This hub takes the torque of a strain-wave gear, 37 Nm at peak, out to the next link of a robot leg, and carries 45 Nm of tilt into one bearing. From the bearing's inner end face, the neighbours are: the bearing ring, bore 50, at 0 to 5 mm; its clamping ring, M49 × 0.75, at 5 to 8; a lip seal for a 48 mm shaft at 8.5 to 12.5; and the link's sleeve, bore 44, from 13.5 to 41, with three 4.5 mm radial holes in a row at 19, 26.5 and 34. Behind the bearing stand a fixed spacer, bore 56.5, at −2 to 0, and the gear's fixed ring, which ends at −2. The gear's cup, 43.5 mm across, comes from behind and ends at 5.5 in a flange with eight 4.5 mm holes on a 19.5 mm circle, backed by a threaded wire tube with an 11 mm pilot. Grit gets everywhere; 25 a year.

Bearing seat, thread, seal track and spigot share one axis, so this is a turned part in 7075-T6. The seal lip runs on bare aluminium, so its wear in grit is to be tested.

- **Bearing:** a 54 mm shoulder and a 50.01 mm seat, with the clamping thread just beyond a relief groove.
- **Gear end:** a 45 mm recess clears the cup by 0.75 mm all round. Its floor is a 3.5 mm web with eight clearance holes, so the screws go in from the front and clamp the cup's flange between web and wire tube.
- **Thinnest wall:** 1.4 mm, between the relief groove and the recess. 45 Nm of tilt gives about 20 MPa there.
- **Spigot:** 43.96 mm across and 24.5 mm long, with a 34 mm bore. That leaves a 5 mm wall for three M4 threads, and room to reach the eight screws. If the three screws took the peak torque in shear, each would see 37 Nm / 22 mm / 3 = 560 N.

CAD program (OpenSCAD, mm):

```openscad
// Output hub. z runs along the axis toward the next link; the bearing's inner end face lies at z = 15.

$fn = 192;
eps = 0.01;

CLEAR_M4 = 4.5;
SLIP = 0.04;  // comes off a shaft that slides in or is bonded
TIGHT = 0.01;  // goes on a shaft under a bearing's inner ring
BREAK = 0.4;  // lead-in chamfer

SPLINE_Z = 8;
SPLINE_T = 5;
SPLINE_END = SPLINE_Z + SPLINE_T;
FLEX_ROOM = 45;
FLEX_PILOT = 11;
FLEX_BOSS = [18.8, 20.5];
OUTPUT_BEARING = [50, 61, 5];
OUTPUT_BEARING_Z = 15;
SEAL = [48, 55, 4];
HUB_THREAD = 49;
RELIEF_W = 1.2;
HUB_THREAD_Z = [20.6, 23];
SPIGOT_D = 44;
SLEEVE_Z = 28.5;
HUB_REAR = SPLINE_END + 0.5;
HUB_WEB = 24;
HUB_END = 53;
HUB_BORE = 34;

// Corners of the turned profile: [diameter, z, chamfer]
HUB_OUTSIDE = [
    [54, HUB_REAR, 0.3],
    [54, OUTPUT_BEARING_Z],
    [OUTPUT_BEARING[0] + TIGHT, OUTPUT_BEARING_Z],
    [OUTPUT_BEARING[0] + TIGHT, HUB_THREAD_Z[0] - RELIEF_W, 0.3],
    [47.8, HUB_THREAD_Z[0] - RELIEF_W],
    [47.8, HUB_THREAD_Z[0]],
    [HUB_THREAD, HUB_THREAD_Z[0]],
    [HUB_THREAD, HUB_THREAD_Z[1]],
    [SEAL[0], HUB_THREAD_Z[1] + 0.5],
    [SEAL[0], SLEEVE_Z, BREAK],
    [SPIGOT_D - SLIP, SLEEVE_Z],
    [SPIGOT_D - SLIP, HUB_END, 0.5]
];
HUB_INSIDE = [
    [FLEX_ROOM, HUB_REAR, BREAK],
    [FLEX_ROOM, FLEX_BOSS[1]],
    [FLEX_PILOT, FLEX_BOSS[1], 0.3],
    [FLEX_PILOT, HUB_WEB],
    [HUB_BORE, HUB_WEB],
    [HUB_BORE, HUB_END, BREAK]
];
ROW_SCREWS = [34, 41.5, 49];
ROW_SCREW_D = 4;

function reversed(list) = [for (k = [len(list) - 1 : -1 : 0]) list[k]];
function corner(row) = [row[0] / 2, row[1]];
function toward(a, b, size) = a + (b - a) / norm(b - a) * size;

// The corners [radius, z] of a turned piece, with its chamfers.
function half_section(outside, inside) =
    let (rows = concat(outside, reversed(inside)), n = len(rows))
    [for (k = [0 : n - 1])
        let (here = corner(rows[k]))
        each len(rows[k]) == 3
            ? [for (other = [rows[(k + n - 1) % n], rows[(k + 1) % n]])
                toward(here, corner(other), rows[k][2])]
            : [here]];

module turned(outside, inside) {
    rotate_extrude()
        polygon(half_section(outside, inside));
}

module flex_holes() {
    for (k = [0 : 7])
        rotate([0, 0, 22.5 + 45 * k])
            translate([9.75, 0, FLEX_BOSS[1] - eps])
                cylinder(d = CLEAR_M4, h = HUB_WEB - FLEX_BOSS[1] + 2 * eps);
}

module row_holes() {
    for (z = ROW_SCREWS)
        translate([-SPIGOT_D / 2 - eps, 0, z])
            rotate([0, 90, 0])
                cylinder(d = ROW_SCREW_D, h = (SPIGOT_D - HUB_BORE) / 2 + 0.3 + eps);
}

difference() {
    turned(HUB_OUTSIDE, HUB_INSIDE);
    flex_holes();
    row_holes();
}
```
